At the rear of a 450 °C pizza oven, the dough must not slide off the stone and touch the chamber's back wall, and that thin stainless wall should be shaded from direct heat. The wall is flat, 360 mm wide, and lies 11 mm behind the stone's rear edge; a tray rim takes the first 2 mm of that space. The stone's top is 138.7 mm above the worktop. Heater flanges on the wall leave heights of 125 to 195 mm free. The only load is a push from a peel, a few newtons. It meets food, and 20,000 are needed a year.

One sheet can both stop the pizza and shade the wall, provided it stands off it. I fold a shallow hat from 0.5 mm stainless steel, which bears the heat and the food, and spot-weld its two 16 mm feet to the wall.

The front stands 8 mm off, so its face is 2.5 mm behind the stone and still clears the tray's rim. The layer of air behind it keeps the heat it takes up from passing straight into the wall. It reaches from 128 to 188 mm in height: it starts below the stone's top, so dough cannot creep under it, and stays clear of both heater flanges.

The flanks lean at 45°. They can give a little when the front runs hotter than the wall. The blank is a plain rectangle with rounded corners and no holes, so the die is cheap.

CAD program (CadQuery, mm):

```python
"""Baffle. Stands off the chamber's back, shields it and stops the pizza."""

import math

import cadquery as cq

LINER_T = 0.5
LINER_BACK = -176
BAFFLE_HALF, BAFFLE_FOOT, BAFFLE_STAND, BAFFLE_ZS = 168, 16, 8, (128, 188)
BEND_R = 1  # inside radius

x, y = BAFFLE_HALF - BAFFLE_FOOT, LINER_BACK + BAFFLE_STAND
mitre = LINER_T * math.tan(math.radians(45 / 2))
half = [
    (x - BAFFLE_STAND, y),
    (x, LINER_BACK),
    (BAFFLE_HALF, LINER_BACK),
    (BAFFLE_HALF, LINER_BACK + LINER_T),
    (x + mitre, LINER_BACK + LINER_T),
    (x - BAFFLE_STAND + mitre, y + LINER_T),
]

baffle = (
    cq.Workplane("XY", origin=(0, 0, BAFFLE_ZS[0]))
    .polyline(half + [(-a, b) for a, b in reversed(half)])
    .close()
    .extrude(BAFFLE_ZS[1] - BAFFLE_ZS[0])
)
# the bends, inside and then outside
baffle = baffle.edges("|Z and (not (<X or >X or <Y or >Y))").fillet(BEND_R)
baffle = baffle.edges("|Z and (<Y or >Y) and (not (<X or >X))").fillet(BEND_R + LINER_T)
# the corners of the feet
baffle = baffle.edges("|Y and (<X or >X)").fillet(3)

result = baffle
```
